- The undriven finger of a robot's claw. A servo turns the other finger, which drives this one by gear teeth at equal and opposite speed.
- Datum: this finger's pivot, an M3 stud with 3.2 mm between its shoulder and a lock nut.
- The other finger's pivot is 20 mm away. Its gear has 20 teeth, module 1, 20° pressure angle, and one tooth points at this pivot when each finger is 8° short of the tips' meeting.
- Swing: 126° outward from the tips' meeting on the centreline.
- Objects: light blocks, up to 50 mm wide and 20 g.
- Fingertips: at least 40 mm ahead of the pivots.
- Torque: 0.09 N m at stall in a grip, half of the servo's; all 0.18 N m when something stops this finger alone.
- Dry, indoors; 3,000 a year.

Gear and finger are one piece of 3 mm acrylic. The laser cuts the teeth with the outline, so nothing has to be joined, and the sheet leaves 0.2 mm of play on the stud.

When this finger alone is stopped, the teeth carry 0.18 / 0.010 = 18 N. By the Lewis formula that is 18 / (3 × 1 × 0.32) = 19 MPa, under a third of acrylic's strength of about 70 MPa. They have 0.15 mm of backlash, and a gap faces the other finger's tooth 8° before the tips meet.

The finger grows out of the gear's outer side, away from the mesh. It bows outward and returns at the tip, 45.8 mm ahead, so a block has room between the fingers and is held near the ends. In a grip, stall torque presses the tip with 0.09 / 0.046 = 2 N; stopped alone at its tip, the finger takes 0.18 / 0.046 = 4 N. In the bow, about 7 mm wide, those 4 N bend it with under 6 MPa.

Four teeth, 1.1 mm deep, roughen the tip. A plain 3.2 mm hole is the bearing.

The model, in CadQuery:

```python
"""Idle finger."""

import math
import cadquery as cq

THIN = 3
M3_HOLE = 3.2
GEAR_M, GEAR_TEETH, BACKLASH = 1, 20, 0.15
FINGER_X = GEAR_M * GEAR_TEETH / 2
FINGER_BACK = [(14.2, 14.6), (15.2, 26.3), (1.3, 44.4), (-2.4, 45.8)]  # outward, forward
FINGER_INSIDE = [(8, 24.8), (7.7, 16.8), (3.5, 9), (0, 0)]
SERRATIONS, SERRATION_PITCH, SERRATION_H = 4, 1.9, 1.1


def gear(start):
    """Involute teeth of 20 degrees, each flank as one arc; the first tooth points to the angle start."""
    pitch_r = GEAR_M * GEAR_TEETH / 2
    base, root, tip = pitch_r * math.cos(math.radians(20)), pitch_r - 1.25 * GEAR_M, pitch_r + GEAR_M
    involute = lambda r: math.tan(math.acos(base / r)) - math.acos(base / r)
    half = lambda r: (math.pi * GEAR_M - BACKLASH) / (4 * pitch_r) + involute(pitch_r) - involute(max(r, base))
    at = lambda k, r, s: (r * math.cos(a := math.radians(start + 360 * k / GEAR_TEETH) + s * half(r)), r * math.sin(a))
    rim = cq.Workplane("XY").moveTo(*at(0, base, -1))
    for k in range(GEAR_TEETH):
        rim = (
            rim.threePointArc(at(k, pitch_r, -1), at(k, tip, -1))
            .lineTo(*at(k, tip, 1))
            .threePointArc(at(k, pitch_r, 1), at(k, base, 1))
            .lineTo(*at(k, root, 1))
            .lineTo(*at(k + 1, root, -1))
            .lineTo(*at(k + 1, base, -1))
        )
    return rim.close().extrude(THIN)


def finger_blank(side):
    """About its pivot; forward is -y."""
    start = 180 / GEAR_TEETH if side > 0 else 0
    x, tip = FINGER_BACK[-1]
    angle = math.radians(start + 360 / GEAR_TEETH)  # the back grows from the second tooth
    root_r = FINGER_X + 0.85 * GEAR_M
    root = (root_r * math.cos(angle), root_r * math.sin(angle))
    saw = [(x - SERRATION_H * (k % 2), tip - k * SERRATION_PITCH / 2) for k in range(1, 2 * SERRATIONS + 1)]
    points = [(side * u, -v) for u, v in [root, *FINGER_BACK, *saw, *FINGER_INSIDE]]
    return gear(start).union(cq.Workplane("XY").polyline(points).close().extrude(THIN))


finger = finger_blank(1).cut(cq.Workplane("XY").circle(M3_HOLE / 2).extrude(THIN))

result = finger
```
